One-handed pruning shears need the half that slices the stem. Positions are in mm from the pivot centre: x to the tip, y away from this half's handle, z to the front, z = 0 at mid-handle.

- It slides on the other half's land at z = 1. That half's jaw has a hollow edge, R140 about (22, 136.7), and ends at x = 60.
- The other shoulder meets it on y = 0, behind x = −9, when shut. A flat on the other land, 9.75 from the pivot, stops it at 40°.
- A 6.46 journal passes through; a 13 mm washer bears on z = 4.
- A return spring's barbed end, 0.7 thick, presses with 15 N at (−19.3, −6.3, 2.2).
- A latch hook seats on the handle's tip at y = −20.6; its 0.7 barb stands forward of x = −124.3.
- ±200 N acts at x = −80; a 10 mm stem lies at x = 28.
- Sap and rain; honed by hand; 10,000 yearly.

With z = 1 and z = 4 given, the blade is 3 mm thick. The handle keeps its full depth about z = 0, so the dies can part on one flat plane. The half is drop forged in tool steel O1 and milled to the lap.

The step behind the land stands 9.75 mm from the pivot and meets the other half's flat at 40°. Its root has a 0.5 mm radius against cracking.

The edge is a convex arc of 95 mm radius, which crosses the hollow jaw at one point at a time. A 17° bevel keeps it slim, and a honed 23° bevel, 0.6 mm wide, is quick to renew. The inner face is hollowed 0.3 mm behind a 1.2 mm land, so along the jaw only the edge rubs.

The blade is hardened through, because the bevels are ground afterwards. The bore is ground to 6.5 mm, for 0.04 mm of play. At the soft handle tip a toe is left at y = −20.6, with a notch 1 mm deeper in front of it for the barb.

CAD program (CadQuery, mm):

```python
"""Cutting half."""

from math import cos, radians, sin, sqrt, tan
import cadquery as cq

HALF = 4  # half the thickness at the shoulders
BLADE_T = 3
LAP = HALF - BLADE_T  # the plane in which the pivot lands slide
DRAFT = 7
NECK_X = -30  # where the shoulder becomes the handle
STOP_END = -11.2
BACK_STEP = 9.75  # the cutting half's step; a flat on the counter half's land meets it when open
STEP_R = 0.5
EDGE_CENTRE, EDGE_R, HEEL_ANGLE = (14.5, 83.7), 95, -92.7
BEVEL, HONE, HONE_W, HEEL_SLOPE = 17, 23, 0.6, 18
HONE_Z = LAP + HONE_W * tan(radians(HONE))
EDGE_SWEEP = 34
HOLLOW_W, HOLLOW_DEPTH, HOLLOW_ANGLE, EDGE_LAND = 12, 0.3, -88, 1.2  # the blade's inner face is hollow behind a land at its edge
HOLLOW_R = EDGE_R - EDGE_LAND - HOLLOW_W / 2
BOW = [(-33, -15.9, -33, -17.3), (-28, -15.6, -27.6, -17), (-23.5, -12.9, -22.2, -14.2), (-20.2, -7.6, -18.4, -8.2), (-18.7, 0.45, -16.8, 0.05)]
SHOULDER = [(-9, -12.1, -10.2, -10.2), (-14, -17.2, -15.6, -13.2), (-20, -21.4, -21, -15.5), (-27, -24.3, -27, -17.3), (-33, -25.1, -33, -18.2)]
WAIST = [(10.2, -12, 9.4, -10.3), (5, -10.3, 5, -8.6), (-1, -9.4, -1, -7.7)]
BLADE_RUNS = [
    [(STOP_END, 0.45, -11, 0.05)],
    [(-5.2, 9.1, -5.1, 7.7)],
    [(0.5, 9, 0.5, 7.4), (7.2, 10.9, 7.7, 9.3)],
    [(22, 7, 21.7, 5.7), (40, 3.8, 39.9, 2.7), (59.3, 2.3, 59.1, 1.7)],
    [(60.5, 1.2, 59.9, 1), (60.2, -0.2, 59.6, 0.1)],
    [(48, -5.9, 47.8, -5.4), (30, -10.7, 30, -10.2), WAIST[0]],
    [*WAIST[1:], (-5.5, -10.1, -6, -8.4), *SHOULDER]]
HANDLE = [(-36, 15.7, 24.9, 4.25), (-43, 14.6, 23.4, 4.6), (-51, 13, 21.2, 4.9), (-59, 11.7, 19.7, 5.1), (-67, 10.7, 18.6, 5.2),
          (-75, 10.1, 17.9, 5.2), (-83, 9.8, 17.55, 5.2), (-91, 9.75, 17.6, 5.1), (-99, 10, 17.9, 4.9), (-107, 10.6, 18.4, 4.6)]
CATCH_TIP = [(-115, 11.8, 19.2, 4), (-120, 14.4, 19.6, 3.1), (-123.5, 16.8, 20.5, 2.2), (-125.8, 18.9, 21.2, 1.4), (-126.6, 20, 21.1, 0.6)]
CATCH_X, CATCH_TOE, CATCH_NOTCH = -124.8, -20.6, -19.6  # the tip's outside is stepped: its toe drops behind the hook's barb
BORE = 6.5
COIL_TURNS, COIL_PITCH = 2.5, 1.8
LEG_SPLAY = 6
COIL_ANGLE = 360 * COIL_TURNS - 2 * LEG_SPLAY
COIL_RISE = COIL_PITCH * COIL_ANGLE / 360
SEAT_LIP = (-19.3, 6.3, -COIL_RISE / 2)  # each flat rocks on the lip of its seat
SLOT_W, SLOT_L, SLOT_DEPTH, SLOT_SLANT = 1, 4, 3.6, 28  # a slot keeps the flat in its plane
SOCKET_D, SOCKET_DEPTH, SOCKET_SLANT = 2.2, 3.5, 60  # a slanted hole undercuts the lip for the barb


def flank(point, angle):
    """A point on the forged flank, which leaves the rim with draft and rounds over to the face at 75 degrees."""
    rim, face = cq.Vector(point[:2]), cq.Vector(point[2:])
    most = HALF * tan(radians(DRAFT))
    lean = cq.Vector(*[max(-most, min(most, way)) for way in (face - rim).toTuple()])
    up, over = sin(radians(angle)) / sin(radians(75)), (1 - cos(radians(angle))) / (1 - cos(radians(75)))
    return rim + (lean + cq.Vector(0, 0, HALF)) * up + (face - rim - lean) * over


def forged_head():
    """One die's share of a head, from the neck forward."""
    levels = []
    for angle in (0, 25, 50, 75):
        outline = []
        corner = flank(SHOULDER[-1], angle)
        for run in [BOW[:1], BOW[1:], *BLADE_RUNS]:
            points = [corner, *[flank(point, angle) for point in run]]
            outline.append(cq.Edge.makeSpline(points))
            corner = points[-1]
        levels.append(cq.Wire.assembleEdges(outline))
    forward = cq.Workplane("XY", origin=(NECK_X, 0, 0)).box(100, 100, 100, centered=(False, True, True))
    return cq.Workplane(obj=cq.Solid.makeLoft(levels)).intersect(forward)


def forged_half():
    """Head and handle; the handle carries on the D section of the neck."""
    head = forged_head()
    neck = head.faces("<X").val()
    box = neck.BoundingBox()
    shape = neck.translate((-NECK_X, -box.ymax, 0))
    sections = [neck.outerWire()]
    for x, inner, outer, depth in HANDLE + CATCH_TIP:
        stretch = cq.Matrix([[1, 0, 0, 0], [0, (outer - inner) / box.ylen, 0, 0], [0, 0, depth / HALF, 0]])
        sections.append(shape.transformGeometry(stretch).translate((x, -inner, 0)).outerWire())
    handle = cq.Workplane(obj=cq.Solid.makeLoft(sections))
    return head.union(handle).mirror("XY", union=True)


def blade_bevel():
    """One broad bevel with a sloping run-out at the heel, and a narrow honed bevel at the edge."""
    past, low, high = [(EDGE_R - HONE_W - run, HONE_Z + run * tan(radians(BEVEL))) for run in (-2, 0, 12)]
    run_out = (
        cq.Workplane("XZ")
        .polyline([past, (EDGE_R + 2, 2 * HALF), high]).close()
        .revolve(HEEL_SLOPE, high, past)
    )
    return (
        cq.Workplane("XZ")
        .polyline([(EDGE_R + 2, LAP - 2 * tan(radians(HONE))), (EDGE_R + 2, 2 * HALF), high, low]).close()
        .revolve(EDGE_SWEEP, (0, 0), (0, 1))
        .union(run_out)
        .rotate((0, 0, 0), (0, 0, 1), HEEL_ANGLE)
        .translate((*EDGE_CENTRE, 0))
    )


def blade_hollow():
    """A shallow dish carried along an arc beside the edge, and turned about its own middle where it starts."""
    crown = LAP + HOLLOW_DEPTH
    dish_r = ((HOLLOW_W / 2) ** 2 + HOLLOW_DEPTH ** 2) / (2 * HOLLOW_DEPTH)
    section = cq.Workplane("XZ", origin=(HOLLOW_R, 0, 0))
    round_end = (
        section.moveTo(0, 0)
        .lineTo(-HOLLOW_W / 2, LAP)
        .threePointArc((-HOLLOW_W / 4, crown - dish_r + sqrt(dish_r ** 2 - (HOLLOW_W / 4) ** 2)), (0, crown))
        .close()
        .revolve(180, (0, 0), (0, 1))
    )
    return (
        cq.Workplane("XZ", origin=(HOLLOW_R, 0, 0))
        .moveTo(-HOLLOW_W / 2, LAP)
        .threePointArc((0, crown), (HOLLOW_W / 2, LAP))
        .lineTo(0, 0)
        .close()
        .revolve(EDGE_SWEEP, (-HOLLOW_R, 0), (-HOLLOW_R, 1))
        .union(round_end)
        .rotate((0, 0, 0), (0, 0, 1), HOLLOW_ANGLE)
        .translate((*EDGE_CENTRE, 0))
    )


def seat_plane(slant):
    """At the lip of the spring seat, which is drawn upside down and turned over about x before it is cut: z points out of it on this slant, and x away from the lip."""
    c, s = cos(radians(slant)), sin(radians(slant))
    return cq.Plane(origin=SEAT_LIP, xDir=(s, -c, 0), normal=(-c, -s, 0))


def spring_seat():
    slot = (
        cq.Workplane(seat_plane(SLOT_SLANT))
        .workplane(offset=-SLOT_DEPTH)
        .center(SLOT_L / 2, 0)
        .slot2D(SLOT_L, SLOT_W)
        .extrude(2 * SLOT_DEPTH)
    )
    socket = (
        cq.Workplane("XZ", origin=(SOCKET_D / 2, 0, -SOCKET_DEPTH))
        .polyline([(0, -0.3 * SOCKET_D), (SOCKET_D / 2, 0), (SOCKET_D / 2, 8), (0, 8)]).close()
        .revolve(360, (0, 0), (0, 1))
    )
    return slot.union(cq.Workplane(obj=socket.val().moved(cq.Location(seat_plane(SOCKET_SLANT)))))


lap = (
    cq.Workplane("XY", origin=(-BACK_STEP, -20, LAP - 2 * HALF))
    .box(80, 20, 2 * HALF, centered=False)
    .edges("|Y and <X and >Z")
    .fillet(STEP_R)
)
# the lap on the spine's side
spine_lap = cq.Workplane("XY", origin=(NECK_X, 0, LAP - 2 * HALF)).box(100, 20, 2 * HALF, centered=False)
# closing stop
stop = cq.Workplane("XY", origin=(STOP_END - 10, 0, 0)).box(10, 1, 3 * HALF, centered=(False, False, True))
# catch
catch = (
    cq.Workplane("XY")
    .pushPoints([(CATCH_X - 3, CATCH_TOE - 1), (CATCH_X + 3, CATCH_NOTCH - 1)])
    .box(6, 2, HALF)
)
bore = cq.Workplane("XY").circle(BORE / 2).extrude(2 * HALF, both=True)

result = (
    forged_half()
    .cut(lap)
    .cut(spine_lap)
    .cut(stop)
    .cut(catch)
    .cut(blade_bevel())
    .cut(blade_hollow())
    .cut(spring_seat().rotate((0, 0, 0), (1, 0, 0), 180))
    .cut(bore)
)
```
